A drone's fuel tank, welded from 2 mm aluminium sheet, is 324 mm long and 156 mm deep by 496 mm high inside, with 23 mm inside radii where its inner wall turns into top and bottom. A partition at half its length must slow the fuel's surge and tie the flat outer wall, which is put on last and leaves no hand access; fuel must reach an outlet on one side of it, and air must pass at the top. A hard landing multiplies the petrol's weight by 3.6, and 40 partitions a year are needed.

The outer wall sets the task. Petrol 0.5 m deep presses with 3.6 kPa at the bottom, and 13 kPa in the landing. Over the full 324 mm that would bend the 2 mm sheet with about 170 MPa. The partition halves the span, so the stress falls to a quarter, under 50 MPa.

It is laser-cut from 2 mm 5052, the same kind of sheet as the tank, and fills the section with two rounded corners. Since nobody can weld inside later, five tabs of 40 mm stand 2 mm out of the long straight edge. They pass through slots in the outer wall and are welded from outside.

Three 80 mm holes let the fuel level out slowly. Half-round openings of 50 mm at top and bottom pass the air and the last of the fuel.

CAD program (build123d, mm):

```python
"""Fuel baffle, lying flat: y is up in the tank, from its mid-height, and x runs from the outside of its inner wall toward the outer wall."""

import math
from build123d import *

def sin(angle):
    return math.sin(math.radians(angle))


def cos(angle):
    return math.cos(math.radians(angle))


Z = Vector(0, 0, 1)
UP, DOWN = (Align.CENTER, Align.CENTER, Align.MIN), (Align.CENTER, Align.CENTER, Align.MAX)
TANK_W = 160
TANK_H = 500
TANK_R = 25
TANK_T = 2
BAFFLE_TABS, BAFFLE_TAB = (-200, -100, 0, 100, 200), 40  # welded through slots in the outer wall, whose two fields then carry 10 MPa under a full tank


def frame(origin, z=Z, x=None):
    """A place with its z axis, and its x axis if that matters."""
    return Location(Plane(origin, x_dir=x, z_dir=z))


def belt_round(circles, plane=Plane.XY):
    """The outline that a belt takes round circles (x, y, radius), which are listed anticlockwise."""
    spans = []
    for (x0, y0, r0), (x1, y1, r1) in zip(circles, circles[1:] + circles[:1]):
        normal = math.degrees(math.atan2(y1 - y0, x1 - x0) - math.acos((r0 - r1) / math.hypot(x1 - x0, y1 - y0)))
        spans.append((normal, (x0 + r0 * cos(normal), y0 + r0 * sin(normal)), (x1 + r1 * cos(normal), y1 + r1 * sin(normal))))
    with BuildSketch(plane) as outline:
        with BuildLine():
            for (x, y, r), (before, _, arrive), (after, leave, reach) in zip(circles, spans[-1:] + spans, spans):
                if r:
                    middle = before + (after - before) % 360 / 2
                    ThreePointArc(arrive, (x + r * cos(middle), y + r * sin(middle)), leave)
                Line(leave, reach)
        make_face()
    return outline.sketch


def drill(places, d, depth):
    """Holes that go down from each place."""
    with Locations(*places):
        Cylinder(d / 2, depth, align=DOWN, mode=Mode.SUBTRACT)


def on(z, points, up=True):
    return [frame((x, y, z), Z if up else -Z) for x, y in points]


def tank_inside():
    half, r = TANK_H / 2 - TANK_T, TANK_R - TANK_T
    return belt_round([(TANK_R, -half + r, r), (TANK_W - TANK_T, -half, 0), (TANK_W - TANK_T, half, 0), (TANK_R, half - r, r)])


with BuildPart() as part:
    extrude(tank_inside(), amount=TANK_T)
    with Locations(*[(TANK_W - TANK_T, y) for y in BAFFLE_TABS]):
        Box(2 * TANK_T, BAFFLE_TAB, TANK_T, align=UP)
    drill(on(TANK_T, [(TANK_W / 2, y) for y in (-120, 0, 120)]), 80, TANK_T)
    drill(on(TANK_T, [(TANK_W / 2, j * (TANK_H / 2 - TANK_T)) for j in (1, -1)]), 50, TANK_T)

result = part.part
```
